This part ends a welding robot's forearm and carries its wrist. The datum is the wrist centre, with x back along the forearm, y across and z up. The forearm's face at x = 570 has a 60 mm register, four M8 threads on 58 (y) by 44 (z), a 6 mm dowel at z = 56 and a 52 mm cable way. The wrist, 104 wide, swings about y between two round flanges of 82 mm. Each has a 58 mm spigot and six M4 screws on a 72 circle, and seats 62 mm from the middle.

Two motors, 60 square and 108 long, lie across at x = 373 and 452, z = 68. Their 62 x 86 plates seat at the same 62 mm, one on each side, and belts run outside them to 95 mm. The motor at x = 373 drives through an idler at x = 286, z = 57, whose 48 x 86 plate seats beside the motor's own on the +y side. The wrist's load puts 100 N m on the forearm joint, and roll peaks at 250 N m. Spatter flies about. We need 300 a year.

The shape is a deep U with a room for two motors in its root. Milled from solid, most of the block would become chips, so at 300 a year I sand cast it in A356, with a core for the gap and the motor room.

The cheeks stand 108 apart, 2 mm clear of the wrist on each side. Their seats are milled at 62, which leaves 8 mm of metal for the M4 threads. A rim about 10 wide rises to 82 round each cheek, shields the belts and gives a cover a flat joint. The motors lie behind 7 mm walls, and the cable passes below them through a tunnel.

The root is a 180 mm drum with a 15 mm flange. The four M8 screws stand on 58 by 44, so at the worst roll angle 100 N m pulls one of them with 50 × √(1/0.044² + 1/0.058²) = 1.4 kN. The flange is spot-faced inside for their heads.

CAD program (CadQuery, mm):

```python
"""Fork."""

import math
import cadquery as cq

LEAD = 0.5  # lead-in chamfer of seats and spigots
STOCK = 3  # machining stock on castings
DRAFT = 1.5
PRINT = 30  # how far a cored opening runs past the casting
DRILL_POINT = 140
MASTER_D, MASTER_DEPTH = 4, 7  # reamed holes on both sides of a joint: at its zero they lie in line and take a two-pin gauge
PITCH = {3: 0.5, 4: 0.7, 5: 0.8, 6: 1, 8: 1.25, 10: 1.5, 12: 1.75, 16: 2}
TAP_DRILL = {3: 2.5, 4: 3.3, 5: 4.2, 6: 5, 8: 6.8, 10: 8.5, 12: 10.2, 16: 14}
CLEARANCE = {3: 3.4, 4: 4.5, 5: 5.5, 6: 6.6, 8: 9, 10: 11, 12: 13.5, 16: 18}
ORIGIN = cq.Location()


def facing(way, x=0, y=0, z=0):
    """A place at x, y, z whose z axis looks along way."""
    across, out = {"+x": ((0, 1, 0), (1, 0, 0)), "-x": ((0, -1, 0), (-1, 0, 0)), "+y": ((1, 0, 0), (0, 1, 0)), "-y": ((1, 0, 0), (0, -1, 0))}[way]
    return cq.Location(cq.Plane((x, y, z), across, out))


def up(z):
    return cq.Location((0, 0, z))


def turned(axis, angle):
    return cq.Location((0, 0, 0), axis, angle)


def over(z):
    """The place at height z, looking back down."""
    return up(z) * turned((1, 0, 0), 180)


def polar(radius, angle):
    return radius * math.cos(math.radians(angle)), radius * math.sin(math.radians(angle))


def circle_of(pcd, count, start=0):
    return tuple(polar(pcd / 2, start + 360 * k / count) for k in range(count))


def grid_of(width, height, x=0, y=0):
    return tuple((x + i * width / 2, y + j * height / 2) for i, j in ((1, 1), (-1, 1), (-1, -1), (1, -1)))


def flipped(points):
    """The same points for a face that looks the other way."""
    return tuple((x, -y, *rest) for x, y, *rest in points)


def rectangle(x0, y0, x1, y1, radius=0):
    return (x0, y0, radius), (x1, y0, radius), (x1, y1, radius), (x0, y1, radius)


def inset(corners, by):
    """The outline (x, y, corner radius) moved inward."""
    points = [cq.Vector(c[0], c[1]) for c in corners]
    sense = math.copysign(1, sum(a.cross(b).z for a, b in zip(points, points[1:] + points[:1])))
    moved = []
    for before, here, after, corner in zip(points[-1:] + points, points, points[1:] + points[:1], corners):
        a, b = (here - before).normalized(), (after - here).normalized()
        place = here + cq.Vector(-a.y - b.y, a.x + b.x) * (sense * by / (1 + a.dot(b)))
        moved.append((place.x, place.y, max(corner[2] - by * math.copysign(1, sense * a.cross(b).z), 2) if corner[2] else 0))
    return tuple(moved)


def outline(at, corners):
    """The closed wire through a row of corners (x, y) or (x, y, radius), drawn on the place at."""
    points, runs = [cq.Vector(c[0], c[1]) for c in corners], []
    for before, here, after, corner in zip(points[-1:] + points, points, points[1:] + points[:1], corners):
        radius = corner[2] if len(corner) > 2 else 0
        a, b = (before - here).normalized(), (after - here).normalized()
        half = math.acos(max(-1, min(1, a.dot(b)))) / 2
        runs.append((here + a * (radius / math.tan(half)), here + (a + b).normalized() * (radius / math.sin(half) - radius), here + b * (radius / math.tan(half))) if radius else (here,))
    last = runs[-1][-1]
    profile = cq.Workplane(cq.Plane(at)).moveTo(last.x, last.y)
    for run in runs:
        if (run[0] - last).Length > 1e-6:
            profile = profile.lineTo(run[0].x, run[0].y)
        if len(run) == 3:
            profile = profile.threePointArc(run[1], run[2])
        last = run[-1]
    return profile.close()


class Bolts:
    """A group of cap screws. They go into the tapped face at z = 0 of at, and their heads bear at z = grip."""

    def __init__(self, size, length, grip, points, at=ORIGIN, through=0, deep=0):
        self.size, self.length, self.grip, self.points, self.at = size, length, grip, points, at
        self.through = through  # thickness of a piece that is tapped right through
        self.deep = deep  # thread depth, where it is given outright

    @property
    def pitch(self):
        return PITCH[self.size]

    @property
    def depth(self):
        return self.through or self.deep or math.ceil(self.length - self.grip + 1.5 * self.pitch)

    @property
    def drilled(self):
        return self.through or self.depth + math.ceil(2.5 * self.pitch)

    @property
    def mouths(self):
        return [self.at * cq.Location((x, y, 0)) for x, y in self.points]

    @property
    def heads(self):
        return [mouth * up(self.grip) for mouth in self.mouths]

    def on(self, place):
        return Bolts(self.size, self.length, self.grip, self.points, place * self.at, self.through, self.deep)


def pad(at, corners, height, draft=0):
    """Extrudes an outline along z of at; with draft it narrows as it goes."""
    if draft:
        end = inset(corners, abs(height) * math.tan(math.radians(draft)))
        return cq.Workplane(obj=cq.Solid.makeLoft([outline(at, corners).val(), outline(at * up(height), end).val()], True))
    return outline(at, corners).extrude(height)


def side_pad(corners, y0, y1, draft=DRAFT):
    """A pad whose outline (x, z, radius) stands at y0 and runs to y1."""
    return pad(facing("-y", y=y0), corners, y0 - y1, draft)


def spun(at, corners):
    """Revolves an outline of (radius, z) about z of at."""
    return outline(at * cq.Location(cq.Plane.XZ()), corners).revolve(360, (0, 0), (0, 1))


def seat(at, d, depth, lead=LEAD):
    """A round machined recess, depth into the face at z = 0 of at."""
    r = d / 2
    mouth = [(r + lead, 0), (r, -lead)] if lead else [(r, 0)]
    return spun(at, [(0, 0), *mouth, (r, -depth), (0, -depth)])


def land(at, corners, height=2 * STOCK):
    """A flat machined face at z = 0 of at: all that stands within corners, up to height, is milled away."""
    return pad(at, corners, height)


def holes(places, d, depth):
    return [cq.Workplane(cq.Plane(place)).circle(d / 2).extrude(-depth) for place in places]


def dowel_hole(at, d, depth):
    return spun(at, [(0, 0), (d / 2, 0), (d / 2, -depth), (d / 2 - 0.1, -depth), (d / 2 - 0.1, -depth - 1), (0, -depth - 1)])


def tapped(bolts):
    major, minor = bolts.size / 2, TAP_DRILL[bolts.size] / 2
    point = minor / math.tan(math.radians(DRILL_POINT / 2))
    below = [(0, -bolts.depth)] if bolts.through else [(minor, -bolts.depth), (minor, -bolts.drilled), (0, -bolts.drilled - point)]
    return [spun(mouth, [(0, 0), (major, 0), (major, -bolts.depth), *below]) for mouth in bolts.mouths]


def cleared(bolts):
    """Clearance holes under the heads."""
    return holes(bolts.heads, CLEARANCE[bolts.size], bolts.grip)


def disc(d):
    return rectangle(-d / 2, -d / 2, d / 2, d / 2, d / 2)


REBATE = 1


def belt_span(teeth, first, second):
    """Distance between two pulleys of so many teeth under an HTD 5M belt."""
    r1, r2 = (pitch_radius(n) for n in (first, second))
    span = teeth * BELT_PITCH / 2
    for _ in range(30):
        lean = math.asin((r1 - r2) / span)
        span = (teeth * BELT_PITCH - r1 * (math.pi + 2 * lean) - r2 * (math.pi - 2 * lean)) / (2 * math.cos(lean))
    return span


def pitch_radius(teeth):
    return teeth * BELT_PITCH / (2 * math.pi)


BELT_PITCH = 5
NECK_FRONT = 570
NECK_BORE = 52
NECK_SPIGOT = 60
NECK_NOSE = facing("-x", NECK_FRONT)
ROOT_FLANGE = 15
ROOT_BOLTS = Bolts(8, 30, ROOT_FLANGE, grid_of(58, 44), NECK_NOSE)
ROOT_DOWEL, ROOT_DOWEL_D, ROOT_DOWEL_DEPTH = NECK_NOSE * cq.Location((0, 56, 0)), 6, 9
CHEEK = ((-64, 38, 49), (345, 126, 400), (474, 136, 32), (528, 72, 60), (566, 24, 25), (566, -32, 16), (505, -27, 40), (440, 0, 60), (230, -1, 400), (-38, -64, 49))
CHEEK_IN, CHEEK_SEAT, CHEEK_OUT = 54, 62, 82  # inner face, motor seats and cover joint, from the middle
CHEEK_RIM, GASKET_WIDTH = 10, 5
COVER_SCREWS = ((-24, 39), (224, 94), (440, 128), (526, 66), (558, -22), (440, 4), (247, 3), (-15, -47))
COVER_GRIP = 9
ROOT_D, ROOT_RISE, ROOT_FRONT = 180, 19, 488
BRIDGE_FRONT, BRIDGE_UNDER, FORK_WALL = 326, 29, 7
J5_BELT, J6_FIRST_BELT, J6_SECOND_BELT = (205, 28, 16), (64, 40, 16), (145, 40, 16)
J5_BELT_WAY, J6_FIRST_WAY, J6_SECOND_WAY = 8.6, 7.5, 11.2
J5_MOTOR_XZ = polar(belt_span(*J5_BELT), J5_BELT_WAY)
IDLER_XZ = polar(belt_span(*J6_SECOND_BELT), J6_SECOND_WAY)
J6_MOTOR_XZ = tuple(a + b for a, b in zip(IDLER_XZ, polar(belt_span(*J6_FIRST_BELT), J6_FIRST_WAY)))


def on_cheek(side, x=0, z=0, way=0, y=CHEEK_SEAT):
    """A place on a cheek (side -1 near, 1 far) that looks outward, with its x axis raised by way."""
    return cq.Location((x, side * y, z)) * turned((0, 1, 0), -way) * (facing("-y") if side < 0 else facing("+y"))


def cheek_corners(side, corners):
    return tuple(corners) if side < 0 else flipped(corners)


PLATE_THICK = 5
PLATE_SCREWS = ((-16, 37), (16, 37), (0, -37))
PLATE_BOLTS = Bolts(4, 12, PLATE_THICK, PLATE_SCREWS, deep=10)
J5_MOTOR_AT, J6_MOTOR_AT = on_cheek(-1, *J5_MOTOR_XZ, J5_BELT_WAY), on_cheek(1, *J6_MOTOR_XZ, J6_FIRST_WAY) * turned((0, 0, 1), 180)
IDLER_AT = on_cheek(1, *IDLER_XZ, J6_SECOND_WAY) * turned((0, 0, 1), 180)
MOTOR_WINDOW = rectangle(-35, -31.5, 35, 31.5, 6)
LEAD_WINDOWS = ((1, rectangle(426, 42, 482, 110, 12)), (-1, rectangle(346, 42, 402, 107, 12)))  # room for each motor's plugs
TUNNEL = ((-50, -48, 42), (50, -48, 42), (50, BRIDGE_UNDER, 0), (-50, BRIDGE_UNDER, 0))  # through the root; a separate silicone plate, glued in round the cable, closes it
J5_MASTER_WAY = 102
FORK_MASTER = turned((0, 1, 0), -J5_MASTER_WAY) * facing("+x", 51.5, 66)
CAP_D, CAP_SEAT = 82, 58  # the two round flanges that carry the wrist, and their spigots in the cheeks' tips
CAP_BOLTS = Bolts(4, 12, 4, circle_of(72, 6), through=CHEEK_SEAT - CHEEK_IN)
FORK_PADS = [(J5_MOTOR_AT, rectangle(-34, -44, 34, 44, 6)), (J6_MOTOR_AT, rectangle(-34, -44, 34, 44, 6)), (IDLER_AT, rectangle(-27, -44, 27, 44, 6)), (on_cheek(-1), disc(CAP_D + 2)), (on_cheek(1), disc(CAP_D + 2))]
FORK_SEAT_LANDS = [land(at, corners, CHEEK_OUT - CHEEK_SEAT) for at, corners in FORK_PADS]
JOINT_CORNERS = rectangle(-65, -145, 585, 145, 10)
FORK_JOINT_LANDS = [land(on_cheek(side, y=CHEEK_OUT), JOINT_CORNERS, 10) for side in (-1, 1)]
GASKET_STEP = inset(CHEEK, GASKET_WIDTH + 0.2)  # outside it, each rim is rebated
FORK_CAP_SEATS = [seat(on_cheek(side), CAP_SEAT, CHEEK_SEAT - CHEEK_IN + 1) for side in (-1, 1)]
COVER_BOLTS = [Bolts(4, 16, COVER_GRIP, cheek_corners(side, COVER_SCREWS), on_cheek(side, y=CHEEK_OUT)) for side in (-1, 1)]
FORK_REAR = NECK_NOSE * over(0)
FORK_REAR_LAND = land(FORK_REAR, flipped(rectangle(-95, -72, 95, 116, 20)))
FORK_REAR_SEAT = seat(FORK_REAR, NECK_SPIGOT, 5)
FORK_REAR_BORE = seat(FORK_REAR * up(-5), NECK_BORE, ROOT_FLANGE - 4, 0)
FORK_SPOT_FACE = seat(NECK_NOSE * up(ROOT_FLANGE + 5), 89, 5, 0)


def fork_skin():
    r, top = ROOT_D / 2, CHEEK_OUT + STOCK
    skin = side_pad(inset(CHEEK, -2.2), 0, -top).union(side_pad(inset(CHEEK, -2.2), 0, top))
    skin = skin.union(spun(facing("+x", 0, 0, ROOT_RISE), [(0, ROOT_FRONT - 2), (r, ROOT_FRONT, 16), (r, NECK_FRONT + STOCK, 8), (0, NECK_FRONT + STOCK + 2)]))
    for side in (-1, 1):
        skin = skin.cut(side_pad(JOINT_CORNERS, side * top, side * (top + 10), 0))
    for side in (-1, 1):
        skin = skin.cut(side_pad(inset(CHEEK, CHEEK_RIM - 0.5), side * (top + 6), side * (CHEEK_SEAT + 2), 1))
    return skin


def fork_rooms():
    """The gap between the cheeks with the tunnel in the root, and the motor room in the bridge."""
    w, wall = CHEEK_IN, FORK_WALL
    flange = NECK_FRONT - ROOT_FLANGE - STOCK
    gap = (
        pad(up(-100), ((-90, -w, 0), (ROOT_FRONT - 6, -w, 38), (ROOT_FRONT - 6, w, 38), (-90, w, 0)), 100 + BRIDGE_UNDER)
        .union(pad(up(BRIDGE_UNDER), ((-90, -w, 0), (BRIDGE_FRONT, -w, 22), (BRIDGE_FRONT, w, 22), (-90, w, 0)), 130))
        .union(pad(facing("+x", 440), TUNNEL, 62))
    )
    motors = (
        side_pad(((BRIDGE_FRONT + wall, BRIDGE_UNDER + wall, 5), (504, BRIDGE_UNDER + wall, 0), (504, 88, 10), (468, 127, 20), (BRIDGE_FRONT + wall, 113, 5)), -w, w, 0)
        .union(pad(facing("+x", 500), ((-w, -50, 48), (w, -50, 48), (w, 94, 38), (-w, 94, 38)), flange - 500))
        .union(cq.Workplane(cq.Plane(facing("+x", flange - 2))).circle(NECK_BORE / 2 - STOCK).extrude(ROOT_FLANGE + PRINT))
    )
    for at in (J5_MOTOR_AT, J6_MOTOR_AT):
        motors = motors.union(pad(at * up(-14), MOTOR_WINDOW, 18.5))
    for side, window in LEAD_WINDOWS:
        motors = motors.union(side_pad(window, side * (w - 4), side * (CHEEK_SEAT + 4.5), 0))
    return gap, motors


cuts = [*fork_rooms(), *FORK_JOINT_LANDS, *FORK_SEAT_LANDS, *FORK_CAP_SEATS, FORK_REAR_LAND, FORK_REAR_SEAT, FORK_REAR_BORE, FORK_SPOT_FACE]
for side in (-1, 1):
    joint = on_cheek(side, y=CHEEK_OUT)
    cuts.append(pad(joint, JOINT_CORNERS, -REBATE).cut(pad(joint, cheek_corners(side, GASKET_STEP), -REBATE)))
cuts += cleared(ROOT_BOLTS)
cuts.append(dowel_hole(ROOT_DOWEL * over(0), ROOT_DOWEL_D, ROOT_DOWEL_DEPTH))
for bolts in (*COVER_BOLTS, *(PLATE_BOLTS.on(at) for at in (J5_MOTOR_AT, J6_MOTOR_AT, IDLER_AT)), *(CAP_BOLTS.on(on_cheek(side)) for side in (-1, 1))):
    cuts += tapped(bolts)
cuts += holes([FORK_MASTER], MASTER_D, MASTER_DEPTH)

fork = fork_skin()
for tool in cuts:
    fork = fork.cut(tool)

result = fork
```
